This plate carries the spring, cap and piston stores of a robot station, and lifts off as one module. Datum: the middle of the station, x to the right, y to the rear.

- It stands on four 15 mm high posts at x = −55 and 285, y = −275 and 25, held by M6 screws from above.
- M5 screws from below: (43, −247), (148, −247), (65, −45), (170, −45), (−38, −235), (−38, −175).
- M3 screws from below: (210, −190), (250, −190), (235, −95), (275, −95), (14, −281), (36, −281).
- M4 screws from above, without nuts: (157, −124), (213, −124).
- M3 standoffs, screwed in from above: x = 91.5 and 158.5, y = −203.5 and −166.5.
- Free room: x −88 to 320, y −330 to 50.
- A 20 N press in the middle may lower it by 0.5 mm at most.
- 150 a year.

Nearly all the work is holes in a flat sheet, so a laser cuts the blank, and drilling and tapping follow. The long edges are broken on the mill, because the plate is carried by hand, and it is anodised.

It is 370 x 332 mm, enough to surround every fixing point, with 4 mm corner radii. The thickness is 4 mm, in 6061-T6. As a beam 340 mm long between the posts, it sags under 20 N by 20 × 340³ / (48 × 70,000 × 1,771) = 0.13 mm. Corner support adds to that, but even twice the figure is within 0.5 mm. Four millimetres also give the M4 and M3 threads enough length for light brackets and a circuit board.

Clearance holes are 6.6 mm at the posts, 5.5 for the M5 screws and 3.4 for the M3 screws from below. Three spare 4.5 mm holes and three 6 mm slots are cut in the same pass.

CAD program (OpenSCAD, mm):

```openscad
// Assembly plate.

$fn = 96;

eps = 0.01;

function shifted(points, by) = [for (p = points) p + by];
function grid(us, vs) = [for (u = us, v = vs) [u, v]];
function both(size, about = 0) = [about - size, about + size];

CLEAR_3 = 3.4;
CLEAR_4 = 4.5;
CLEAR_5 = 5.5;
CLEAR_6 = 6.6;
VALVE_SCREWS = 40;
SPRING_SENSOR_SCREWS = 22;
MODULE_T = 4;
ASSEMBLY = [-70, 300, -290, 42];  // x0, x1, y0, y1
ASSEMBLY_POSTS = grid([-55, 285], [-275, 25]);
SPRINGS_AT = [78, -247];
CAPS_AT = [100, -45];
MAGAZINE_FEET = grid([-35, 70], [0]);
PALLET_AT = [-38, -205];
PALLET_SCREWS = grid([0], both(30));
SHIELD_AT = [185, -140];
SHIELD_SCREWS = grid(both(28), [16]);
SPARE_HOLES = grid([-20, 245, 262], [-271]);
SPARE_SLOTS = [[-2, 30, -241], [225, 259, -147], [240, 286, -168]];  // x0, x1, y
VALVES_AT = [[230, -190], [255, -95]];
SPRING_SENSOR_AT = [25, -281];
TERMINAL_HOLES = grid(both(33.5), both(18.5));
TERMINALS_AT = [125, -185];

ASSEMBLY_BLOCKS = concat(
    shifted(MAGAZINE_FEET, SPRINGS_AT),
    shifted(MAGAZINE_FEET, CAPS_AT),
    shifted(PALLET_SCREWS, PALLET_AT)
);

function unit_holes(spacing, at) = grid(both(spacing / 2, at[0]), [at[1]]);

module box(u0, u1, v0, v1, r) {
    hull()
        for (u = [u0 + r, u1 - r], v = [v0 + r, v1 - r])
            translate([u, v]) circle(r = r);
}

module drill(points, diameter) {
    for (p = points)
        translate([p[0], p[1], -MODULE_T - eps])
            cylinder(d = diameter, h = MODULE_T + 2 * eps);
}

module slot(x0, x1, y, width = 6) {
    translate([0, 0, -MODULE_T - eps])
        linear_extrude(MODULE_T + 2 * eps)
            hull()
                for (x = [x0 + width / 2, x1 - width / 2])
                    translate([x, y]) circle(d = width);
}

module assembly_plate() {
    difference() {
        translate([0, 0, -MODULE_T])
            linear_extrude(MODULE_T)
                box(ASSEMBLY[0], ASSEMBLY[1], ASSEMBLY[2], ASSEMBLY[3], 4);

        drill(ASSEMBLY_POSTS, CLEAR_6);
        for (at = VALVES_AT)
            drill(unit_holes(VALVE_SCREWS, at), CLEAR_3);
        drill(unit_holes(SPRING_SENSOR_SCREWS, SPRING_SENSOR_AT), CLEAR_3);
        drill(shifted(TERMINAL_HOLES, TERMINALS_AT), 3);
        drill(ASSEMBLY_BLOCKS, CLEAR_5);
        drill(shifted(SHIELD_SCREWS, SHIELD_AT), 4);
        drill(SPARE_HOLES, CLEAR_4);
        for (s = SPARE_SLOTS)
            slot(s[0], s[1], s[2]);
    }
}

assembly_plate();
```
